An indoor robot has a flat top with a hatch and a tall mast. This part carries all three. Datum: centre of the base, y to the rear.
- Below: eight posts with M4 threads at (±205, ±213.5) and (±305.5, ±16).
- Mast: its 147 x 87 foot, y 91.5 to 178.5, stands on top. Four M6 screws at (±35, 112) and (±35, 164) pass through into supports below. A push on the mast brings 15 N m.
- Cables for the mast: 30 mm way at (0, 138).
- Stop button: 22.3 mm hole at (-88, 202).
- A 1.5 mm deck, 644 x 460 with R95 corners, is bonded on. A flush hatch, 472 x 304, notched round the mast, has M4 screws at (±215, ±119).
- The battery rises through at x ±90.5, y -142 to -62.
- A 4 mm high, 2 mm thick lamp strip runs round the edge, inside the deck's outline. Its lead arrives at x = -18, at the rear.
- 20 a year.

The part is a flat ring with many holes, so I laser it from 4 mm 5052 sheet. Four millimetres match the lamp strip's height, give the hatch screws 4 mm of M4 thread, and leave 1.8 mm under the countersunk heads at the posts, where the deck must lie flat.

The edge stands 2.5 mm inside the deck's, so the 2 mm strip stays 0.5 mm inside. A slot 6 wide and 16 deep lets its lead in from below. Black anodising gives the lamps a dark ground.

The opening is 8 mm smaller all round than the hatch, which forms its ledge. The front edge then lies at y = -144, 2 mm clear of the rising battery. Corner lugs carry the hatch's threads.

Windows lighten the rim, with 20 mm spokes at the end posts. Between the rear posts the sheet stays solid, because the mast's 15 N m and the stop button's push arrive there.

CAD program (FreeCAD, mm):

```python
"""Deck frame. Carries deck, hatch and mast; its black edge is the ground of the lamp strip."""

import FreeCAD as App
import Part
from FreeCAD import Vector

BASE_W, BASE_D, BASE_R = 644, 460, 95
COVER_T = 1.5
SKIRT_SCREW_X = 205
SEAM_SCREW_Y = 16
HATCH_W, HATCH_D, HATCH_R, HATCH_GAP = 472, 304, 25, 1.2
HATCH_SCREW_X, HATCH_SCREW_Y = 215, 119
STOP_AT = (-88, 202)
STOP_HOLE = 22.3
INNER_X, INNER_Y = BASE_W / 2 - COVER_T, BASE_D / 2 - COVER_T
FRAME_T, FRAME_INSET, FRAME_RIM, FRAME_LEDGE, FRAME_SPOKE = 4, 2.5, 16, 8, 20
LAMP_NOTCH, LAMP_NOTCH_X = (6, 16), -18  # the lamp lead's way to the strip
POST_SCREW = 15
CHEEK_X = 35
CHEEK_Y = 138
CHEEK_PITCH = 52
CABLE_WAY = 30  # through deck frame and the mast's foot
MAST_W = 150
MAST_FRONT = 90
MAST_BACK = 180
MAST_R = 30
MAST_BACK_R = 8
COLLAR_INSET = 1.5
CLEAR = {2: 2.2, 2.5: 2.9, 3: 3.4, 4: 4.5, 5: 5.5, 6: 6.6, 10: 11}
SIDES = (1, -1)


def both_ends(places):
    return [*places, *((-x, -y) for x, y in places)]


POSTS = both_ends([*((s * SKIRT_SCREW_X, POST_SCREW - INNER_Y) for s in SIDES), *((INNER_X - POST_SCREW, s * SEAM_SCREW_Y) for s in SIDES)])
CHEEK_SCREWS = [(s * CHEEK_X, CHEEK_Y + e * CHEEK_PITCH / 2) for s in SIDES for e in SIDES]
HATCH_SCREWS = [(s * HATCH_SCREW_X, e * HATCH_SCREW_Y) for s in SIDES for e in SIDES]


def upright_edges(shape):
    return [e for e in shape.Edges if e.BoundBox.ZLength > FRAME_T / 2]


def plate(w, d, r=0, x=0, y=0):
    """A plate as thick as the frame, centred on (x, y), with corners of radius r."""
    box = Part.makeBox(w, d, FRAME_T, Vector(x - w / 2, y - d / 2, 0))
    return box.makeFillet(r, upright_edges(box)) if r else box


def base_outline(inset=0):
    return plate(BASE_W - 2 * inset, BASE_D - 2 * inset, BASE_R - inset)


def hatch_outline(grow=0):
    outline = plate(HATCH_W + 2 * grow, HATCH_D + 2 * grow, HATCH_R + grow)
    outline = outline.cut(mast_outline(COLLAR_INSET - HATCH_GAP + grow)).Solids[0]
    back = HATCH_D / 2 + grow
    corners = [e for e in upright_edges(outline) if abs(e.CenterOfMass.y - back) < 1e-3 and abs(e.CenterOfMass.x) < MAST_W]
    return outline.makeFillet(2 - grow / 2, corners)


def mast_outline(inset=0):
    """The mast as seen from above."""
    middle = (MAST_FRONT + MAST_BACK) / 2
    outline = plate(MAST_W - 2 * inset, MAST_BACK - MAST_FRONT - 2 * inset, y=middle)
    outline = outline.makeFillet(MAST_R - inset, [e for e in upright_edges(outline) if e.CenterOfMass.y < middle])
    back = MAST_BACK - inset
    return outline.makeFillet(MAST_BACK_R - inset, [e for e in upright_edges(outline) if abs(e.CenterOfMass.y - back) < 1e-3])


def hole(x, y, d):
    return Part.makeCylinder(d / 2, FRAME_T, Vector(x, y, 0))


def countersunk(x, y, d):
    r, head = CLEAR[d] / 2, 1.12 * d  # ISO 10642
    cone = Part.makeCone(r, head, head - r, Vector(x, y, FRAME_T - (head - r)))
    return hole(x, y, CLEAR[d]).fuse(cone)


def is_corner(shape, edge):
    """Whether the two faces of a shape that meet at this edge do so at an angle."""
    point = edge.CenterOfMass
    faces = [f for f in shape.Faces if any(e.isSame(edge) for e in f.Edges)]
    a, b = (f.normalAt(*f.Surface.parameter(point)) for f in faces)
    return abs(a.dot(b)) < 0.99


def round_corners(shape, r):
    return [s.makeFillet(r, [e for e in upright_edges(s) if is_corner(s, e)]) for s in shape.Solids]


windows = base_outline(FRAME_RIM)
windows = windows.cut(plate(HATCH_W + 2 * FRAME_LEDGE, HATCH_D + 2 * FRAME_LEDGE, HATCH_R + FRAME_LEDGE))
windows = windows.cut(plate(BASE_W, 2 * SEAM_SCREW_Y + FRAME_SPOKE))
for x in (-SKIRT_SCREW_X, 0, SKIRT_SCREW_X):
    windows = windows.cut(plate(FRAME_SPOKE, BASE_D, x=x))
windows = windows.cut(plate(2 * SKIRT_SCREW_X, BASE_D, y=BASE_D / 2))  # solid from post to post, under mast and stop button
windows = round_corners(windows.removeSplitter(), 5)

opening = hatch_outline(-FRAME_LEDGE)
lug = 2 * (FRAME_SPOKE + FRAME_LEDGE)
for s in SIDES:  # lugs for the hatch's screws
    for e in SIDES:
        opening = opening.cut(plate(lug, lug, FRAME_LEDGE, s * (HATCH_SCREW_X + FRAME_SPOKE), e * (HATCH_SCREW_Y + FRAME_SPOKE)))
opening = round_corners(opening.removeSplitter(), 5)

notch_r = LAMP_NOTCH[0] / 2
notch_left, notch_right = LAMP_NOTCH_X - notch_r, LAMP_NOTCH_X + notch_r
notch_end = BASE_D / 2 - FRAME_INSET - LAMP_NOTCH[1]
notch_back = BASE_D / 2 + LAMP_NOTCH[1]
a, b = Vector(notch_left, notch_end + notch_r, 0), Vector(notch_right, notch_end + notch_r, 0)
c, d = Vector(notch_right, notch_back, 0), Vector(notch_left, notch_back, 0)
notch = Part.Face(Part.Wire([
    Part.Arc(a, Vector(LAMP_NOTCH_X, notch_end, 0), b).toShape(),
    Part.LineSegment(b, c).toShape(),
    Part.LineSegment(c, d).toShape(),
    Part.LineSegment(d, a).toShape(),
])).extrude(Vector(0, 0, FRAME_T))

cutters = [*windows, *opening, notch]
for places, d in ((CHEEK_SCREWS, CLEAR[6]), ([(0, CHEEK_Y)], CABLE_WAY), ([STOP_AT], STOP_HOLE), (HATCH_SCREWS, 4)):
    cutters += [hole(x, y, d) for x, y in places]
cutters += [countersunk(x, y, 4) for x, y in POSTS]

part = base_outline(FRAME_INSET)
for cutter in cutters:
    part = part.cut(cutter)

result = part.removeSplitter()
Part.show(result)
```
